Inside a breaker's trip coil a steel plunger must slide freely, insulated from the copper. Design the tube that does this.

All lengths run along the coil's axis from the steel plate that the tube butts against.

- Fixed core, knurled: 5.2 mm in diameter, from 0 to 6.8 mm. The tube must hold on to it.
- Plunger: 4.5 mm in diameter, 15.2 long. At rest it lies from 11.3 to 26.5 mm, and the tube stops it there. It jumps 4.5 mm to the core and is pushed back by a spring of less than 1 N.
- Coil: 7 mm inside.
- A second steel plate with a 7 mm hole, at 20.9 to 22.1 mm.
- A housing rib at 27.6 mm.

The coil runs warm all day and very hot for an instant in a fault. Quantity: 600,000 a year.

The tube has to insulate, stay stiff when warm and be thin, so it is moulded in PBT-GF30 V0. At 6.8 mm outside it clears coil and plate by 0.1 mm all round. Its 27.5 mm length ends 0.1 mm short of the rib.

The bore has two parts, both formed by one core pin drawn from the open end. The first 6.8 mm is 5.17 mm wide, slightly tight on the core, whose knurl bites in. The wall there is 0.8 mm.

Beyond it the bore starts at 5.0 mm and narrows by the 0.5 degree draft to about 4.66 mm. The plunger has 0.08 mm of clearance a side at its tightest, where it rests, and gains room as it moves towards the core.

A 1 mm end wall, with its inner face at 26.5 mm, is the plunger's stop. A 2 mm hole through it lets air in behind the plunger as it leaves.

The part in FreeCAD (millimetres):

```python
"""Sleeve."""

import math

import FreeCAD as App
import Part
from FreeCAD import Vector

DRAFT = 0.5
TIGHT = 0.015
SLEEVE_D, SLEEVE_L, SLEEVE_END = 6.8, 27.5, 1
CORE_D = 5.2
CORE_L = 6.8
PLUNGER_D = 4.5


def tube(d, length, bore):
    return Part.makeCylinder(d / 2, length).cut(Part.makeCylinder(bore / 2, length))


sleeve = tube(SLEEVE_D, SLEEVE_L, 2)  # the end is vented
sleeve = sleeve.cut(Part.makeCylinder(CORE_D / 2 - TIGHT, CORE_L))  # grips the core's knurl

plunger_r = PLUNGER_D / 2 + 0.25
plunger_l = SLEEVE_L - SLEEVE_END - CORE_L
end_r = plunger_r - plunger_l * math.tan(math.radians(DRAFT))
sleeve = sleeve.cut(Part.makeCone(plunger_r, end_r, plunger_l, Vector(0, 0, CORE_L)))

result = sleeve
Part.show(result)
```
